Please design the bottom of a welded steel cabinet that stands on a mobile robot and carries its arm.

Origin: the robot's centre, x forward. The cabinet's wall encloses x = −423.5 to 535.5 and y = ±273.5, with inside corners of 30.5 mm radius. The wall comes in two halves, one from each side, and will be joined to the floor all round.

Four posts from below, at (−240, ±190) and (270, ±190), take M10 bolts. The bolts come down through two heavy rails that lie on the floor from x = −322 to 352, at |y| = 176 to 228. Rails and posts carry the arm; the floor is welded to the rails and clamped between them and the posts. At the front it also bears a coil of cable.

Wiring comes up through an 80 × 110 mm hatch at (175, −20). An equipment panel above covers x = −228 to 258. Weight this high up hurts stability. 200 a year.

Since the rails take the arm's load, the floor can be as thin as the wall it is welded to: 1.52 mm DC01, laser cut and left flat.

It is 959 × 547 mm, the wall's inside size with no gap: the wall's two halves are drawn up against its edge and welded there. Its corners have a 31 mm radius, slightly larger than the wall's inside radius, so the sheet reaches the straight walls before it can jam in a corner.

The middle does no work, so I cut it out. The window is 466 × 332 mm with 20 mm corners. It stops 10 mm short of the rails on each side and 10 mm inside the panel at each end. It saves about 1.8 kg and lets the wiring through wherever the hatch needs it. The front stays closed, under the cable.

Four 11 mm holes take the M10 bolts. They clamp the sheet flat between post and rail, so it isn't bent there.

The part in CadQuery (millimetres):

```python
"""Cabinet floor."""

import cadquery as cq

CLEAR = {2: 2.4, 2.5: 2.9, 3: 3.4, 4: 4.5, 5: 5.5, 6: 6.6, 8: 9, 10: 11}  # ISO 273
THIN = 1.52
POSTS = [(x, y) for x in (-240, 270) for y in (-190, 190)]
CAB_X = (-425, 537)
CAB_W = 550
CAB_R = 32
RAIL_Y = (176, 228)
PANEL_X = (-228, 258)


def rounded(length, width, radius, x=0.0, y=0.0):
    return (
        cq.Workplane("XY")
        .center(x, y)
        .rect(length, width)
        .extrude(THIN)
        .edges("|Z")
        .fillet(radius)
    )


floor = rounded(CAB_X[1] - CAB_X[0] - 2 * THIN, CAB_W - 2 * THIN, CAB_R - THIN + 0.5, sum(CAB_X) / 2)
floor = floor.cut(rounded(PANEL_X[1] - PANEL_X[0] - 20, 2 * RAIL_Y[0] - 20, 20, sum(PANEL_X) / 2))
floor = floor.cut(cq.Workplane("XY").pushPoints(POSTS).circle(CLEAR[10] / 2).extrude(THIN))

result = floor
```
